We need the camera window for the nose of an underwater drone. It sits in a 42 mm bore. Take the ledge at the bottom of that bore as zero, with outward positive. The ledge leaves a 30 mm opening behind the window. The bore's mouth is at 6 mm, and its last 1.6 mm widens to 43.2 mm. A retainer is screwed flat against the nose at 6 mm. Its opening is 35 mm across, and its outer surface lies about 12 mm from the ledge. The lens, 15 mm across, ends 1.4 mm behind the ledge. The window must seal against pool water at 0.5 bar. Gas inside may also push outwards with 0.3 bar. It should come out for a new seal without damage. We make two a year.

Water pushes the window inwards, so I make it a plug that the ledge supports, and the retainer only keeps it in. It is lightly smoked cast acrylic, 10 mm thick. A disc is laser-cut and only its edge is turned, so both optical faces stay as cast.

The rim is 41.85 mm across and 5.8 mm high, which leaves 0.2 mm of play under the retainer. Ahead of it a 34.5 mm face stands in the retainer's opening, about 2 mm below its surface and so clear of a flat wall. The seal is a 1.5 mm O-ring in the edge, in a groove 2 mm wide and centred 2.6 mm from the ledge, below the flared mouth. It seals without any screw force.

Bending over the 30 mm opening is 1.24 × 0.05 × 15² / 10² = 0.14 MPa, so groove and step set the thickness, not strength.

CAD program (build123d, mm):

```python
"""Window. A plug that seals on its edge: the water holds it on its seat, and the bezel only keeps it in."""

from build123d import *

NOSE_Z = 52  # flat under the bezel
BEZEL_APERTURE = 35
WINDOW_SEAT_D = 42
WINDOW_Z = 46
WINDOW_D, WINDOW_T, WINDOW_FACE_D = WINDOW_SEAT_D - 0.15, 10, BEZEL_APERTURE - 0.5
WINDOW_STEP = NOSE_Z - WINDOW_Z - 0.2  # 0.2 of play under the bezel
WINDOW_GROOVE_D, WINDOW_GROOVE_AT = WINDOW_SEAT_D - 2.3, 2.6  # in its edge, for a 1.5 mm cord
SMALL_GROOVE_W = 2


def half_section(*points):
    """A closed outline of (radius, z) points, to revolve about z."""
    with BuildSketch(Plane.XZ, mode=Mode.PRIVATE) as section:
        with BuildLine():
            Polyline(*points, close=True)
        make_face()
    return section.sketch


def band(inner_d, outer_d, z, length):
    """The section of a bore, groove or collar."""
    return half_section((inner_d / 2, z), (outer_d / 2, z), (outer_d / 2, z + length), (inner_d / 2, z + length))


rim, face = WINDOW_D / 2, WINDOW_FACE_D / 2
with BuildPart() as window:
    revolve(half_section((0, 0), (rim - 0.5, 0), (rim, 0.5), (rim, WINDOW_STEP), (face, WINDOW_STEP), (face, WINDOW_T), (0, WINDOW_T)), Axis.Z)
    revolve(band(WINDOW_GROOVE_D, WINDOW_SEAT_D, WINDOW_GROOVE_AT - SMALL_GROOVE_W / 2, SMALL_GROOVE_W), Axis.Z, mode=Mode.SUBTRACT)

result = window.part
```
